This is the fixed base under a robot's turning camera head. It houses the pan drive. 100 a year.

Datum: centre of its underside; x, y and heights in mm.
- Below, a drum with a 124 mm mouth: four M5 screws at 45° and two 5 mm dowels at 0° and 160°, all on a 138 circle.
- Bearing housing: 44 spigot, 64 flange, four M4 on a 55 circle. Its axis must stand square.
- Pan motor: 50.2 from the axis along y, shaft down, 28 gearhead, on a plate with M4 screws at x ±21, slotted to slide 1.5 each way along y. Four M3 screws on a 22 circle hold the motor, with their 5.5 heads under the plate. Its pinion and belt run below the floor.
- Slip-ring bracket underneath: M4 at x ±47.
- Circuit board: M3 at x 40.5 and 63.5, y ±30.5.
- Cable grommet: 18 hole at x -38, y -32.
- Lid: 173 spigot with an O-ring, rim 183 across at height 58.
- Load: 200 N sideways, 240 above the datum. Rain.

The bore for the bearing spigot and the O-ring's bore must share one axis, and the seat on the drum and the floor under the housing must be square to it, so I turn the bowl from 6061 bar. A casting would save metal, but would need a pattern and the same machining afterwards.

The push makes 200 x 0.24 = 48 N m. The floor is 6 mm thick. Tilting about the housing's flange, the farthest M4 screw takes about 510 N at worst; at the drum the farthest M5 takes about 210. Both are light loads.

The floor is flat inside to a radius of 74 mm, which just holds the M5 heads on their 138 mm circle. From there the wall flares out to 183 mm outside and is 5 mm thick at the rim, with the 173 mm bore for the lid. The flare trims weight.

A 32 mm hole lets the motor's shaft through and clears the M3 heads under its plate, which span 27.5 mm. That leaves 2.25 mm all round, enough for the 1.5 mm that the plate slides each way to tighten the belt. All other holes off the axis are drilled from the flat floor.

CAD program (build123d, mm):

```python
"""Pan bowl, about the z axis. Heights are the robot's: the underside, the brief's datum, lies at z = 1260."""

from math import cos, pi, radians, sin, sqrt
from build123d import *

SKIN = 2
PLATE = 3
TRIM = 1.5
CLEAR = {2: 2.4, 3: 3.4, 4: 4.5, 5: 5.5, 6: 6.6, 8: 9, 10: 11}  # clearance holes
STANDOFF_L = 10
FLOOR_Z = 295
BAY_Z = FLOOR_Z + PLATE
SHELF_Z = (708, 600)
MAST_Y = 78
DOWEL_R = 69
DOWEL_ANGLES = (0, 160)
BASE_Z = 1260
BASE_R = 91.5
BASE_FLOOR = 6
LID_Z = 1318
PAN_CIRCLE = 55
BELT_PITCH = 3
PAN_TEETH = (48, 16, 67)
X = Vector(1, 0, 0)
Z = Vector(0, 0, 1)
UP = (Align.CENTER, Align.CENTER, Align.MIN)
SIDES = (1, -1)  # left, right
CUT = Mode.SUBTRACT
MAST_AXIS = Pos(0, MAST_Y, 0)


def at(x=0, y=0, z=0, way=Z, across=None):
    """A place whose own z points along way."""
    way = Vector(way).normalized()
    return Plane((x, y, z), x_dir=across or (X if abs(way.Z) > 0.999 else Z.cross(way)), z_dir=way).location


def sunk(places, depth):
    return [p * Pos(0, 0, -depth) for p in places]


def within(frames, places):
    return [f * p for f in frames for p in places]


def ring(diameter, count, start=0, z=0):
    return [Pos(diameter / 2 * cos(a := radians(start + 360 * k / count)), diameter / 2 * sin(a), z) for k in range(count)]


def grid(dx, dy, z=0):
    return [Pos(i * dx / 2, j * dy / 2, z) for i in SIDES for j in SIDES]


def pair(dx, y=0, z=0):
    return [Pos(i * dx / 2, y, z) for i in SIDES]


def holes(d, places, depth=12, above=4):
    """Holes down the z of each place."""
    with Locations(*sunk(places, depth)):
        Cylinder(d / 2, depth + above, align=UP, mode=CUT)


def turned(section):
    """The solid of a half section of (radius, z)."""
    return Solid.revolve(Face(Wire.make_polygon([(r, 0, z) for r, z in section])), 360, Axis.Z)


BOARDS = {"Power board": ((120, 70), Pos(-60, 75, BAY_Z + STANDOFF_L + 2)), "Controller board": ((130, 80), Pos(0, 100, SHELF_Z[0] - SKIN + STANDOFF_L + 2)),
          "Head board": ((70, 32), MAST_AXIS * Pos(52, 0, BASE_Z + BASE_FLOOR + STANDOFF_L) * Rot(0, 0, 90))}
BOARD_EDGE = 4.5


def board_holes(name):
    (length, width), _ = BOARDS[name]
    return grid(length - 2 * BOARD_EDGE, width - 2 * BOARD_EDGE)


def board_feet(name):
    return within([BOARDS[name][1]], board_holes(name))


DOWELS = [Rot(0, 0, a) * Pos(DOWEL_R, 0, BASE_Z) for a in DOWEL_ANGLES]
BOWL_SCREWS = ring(2 * DOWEL_R, 4, 45, BASE_Z + BASE_FLOOR)  # under the lid; they free the whole head


def belt_centres(wheel, pinion, belt):
    """The distance between two pulleys that a belt of so many teeth gives."""
    big, small = (n * BELT_PITCH / 2 / pi for n in (wheel, pinion))
    b = belt * BELT_PITCH - pi * (big + small)
    return (b + sqrt(b * b - 8 * (big - small) ** 2)) / 4


PAN_MOTOR = at(0, belt_centres(*PAN_TEETH), BASE_Z + BASE_FLOOR + PLATE, -Z)
PAN_MOTOR_HOLE = 32
MOTOR_PLATE_SCREWS = pair(42, PAN_MOTOR.position.Y, PAN_MOTOR.position.Z)
FLOOR_TOP = BASE_Z + BASE_FLOOR
BOWL_SECTION = [(22, BASE_Z), (76, BASE_Z), (BASE_R, BASE_Z + 19), (BASE_R, LID_Z), (BASE_R - 4.5, LID_Z), (BASE_R - 5, LID_Z - 0.5), (BASE_R - 5, BASE_Z + 21), (74, FLOOR_TOP), (22.5, FLOOR_TOP), (22, FLOOR_TOP - 0.5)]
PAN_SCREWS = ring(PAN_CIRCLE, 4, 45)
BRACKET_SCREWS = [at(s * 47, 0, BASE_Z - TRIM, -Z) for s in SIDES]
HEAD_BOARD_FEET = within([MAST_AXIS.inverse()], sunk(board_feet("Head board"), STANDOFF_L))
BOWL_CABLE = Pos(-38, -32, FLOOR_TOP)
BOWL_CABLE_HOLE = 18

with BuildPart() as bowl:
    add(turned(BOWL_SECTION))
    holes(CLEAR[5], BOWL_SCREWS)
    holes(5.1, DOWELS, 0, BASE_FLOOR)
    holes(CLEAR[4], sunk(PAN_SCREWS, -FLOOR_TOP))
    holes(PAN_MOTOR_HOLE, [PAN_MOTOR], 0, 10)
    holes(4, MOTOR_PLATE_SCREWS)
    holes(4, BRACKET_SCREWS, 8)
    holes(3, HEAD_BOARD_FEET, 7, 0)
    holes(BOWL_CABLE_HOLE, [BOWL_CABLE])

result = bowl.part
```
